To tension its belt, a shredder's motor slides sideways, and the neck of its pulley slides with it in a long opening in the guard's back sheet. I want that opening covered whenever the drive runs. The piece is set by hand after the motor has been moved.

Datum: motor axis in its nominal place, x inward to the reducer.
- Neck: 105 across; the pulley, 207 across, is fitted after this part. Leave 5 mm round the neck.
- Motor travel: 55 inward, only for laying on a belt, and 30 outward. It runs between nominal and 30 outward.
- Opening: 115 high with round ends, from x = -87.5 to 112.5.
- Nuts M6 in the back sheet: x = 140 and 180, at axis height, reached from the pulley's side.
- Free depth: 18 mm between back sheet and pulley rim.

Dusty and damp; 80 a year.

The cover has to follow the neck while its screws stay where they are. So it has a round hole of 115 for the neck, 5 mm clear, and one long slot for both screws.

The nuts are 40 apart and the motor runs over 30 of its travel, so the slot's end centres are 70 apart. They lie 140 and 210 from the neck's axis, and the cover can be clamped anywhere in the running range. In the nominal place the nearer screw is 140 from the axis, clear of the pulley's 103.5 radius, so a screwdriver reaches it.

The outline is 350 x 145 with round ends. It laps the opening by 15 above and below, and in the nominal place by 27 at the outer end. A screw slot for the whole travel, with end centres 85 and 210 from the neck's axis, would leave a slit 6.6 high over the opening's inner end. With the motor 30 out the slit would be 61 long, and the turning pulley's rim would lie 18 behind it, where ISO 13857 asks for 20 behind a slot 6 to 8 wide. So the slot serves only the running range. What stays open there is at most 6 long, with the motor 30 out, and lies 33 beyond the pulley's edge, more than the 20.

Both screws come out before the motor is slid in for a new belt, and go back before the drive runs. Meanwhile the cover hangs loose on the neck and leaves part of the opening bare, but then the drive stands still.

The neck's hole can be closed all round because the pulley goes on later. A flat 2 mm sheet of DC01 is enough, laser-cut and powder-coated.

The part in OpenSCAD (millimetres):

```openscad
// Slot cover. Is set with the motor, and closes the guard's slot round the pulley's neck.

$fn = 192;

PULLEY_HUB_D = 105;
BELT_TIGHTEN = 30;  // the motor slides out as the belt stretches
SHEET = 2;
SHAFT_GAP = 5;  // between a guard and what turns in it
NECK_HOLE = PULLEY_HUB_D + 2 * SHAFT_GAP;
SLOT_COVER_SCREWS = [[140, 0], [180, 0]];  // from the motor's axis
CLEAR_M6 = 6.6;

first = SLOT_COVER_SCREWS[0][0];
last = SLOT_COVER_SCREWS[1][0];

// slot along x, by the distance between the centres of its ends
module slot(centres, width) {
    hull()
        for (x = [-centres / 2, centres / 2])
            translate([x, 0]) circle(d = width);
}

module cover() {
    width = NECK_HOLE + 30;
    linear_extrude(height = SHEET)
        difference() {
            translate([60, 0]) slot(350 - width, width);
            circle(d = NECK_HOLE);
            // for the running range only: a longer slot would bare the turning pulley
            translate([(first + last + BELT_TIGHTEN) / 2, 0])
                slot(last - first + BELT_TIGHTEN, CLEAR_M6);
        }
}

cover();
```
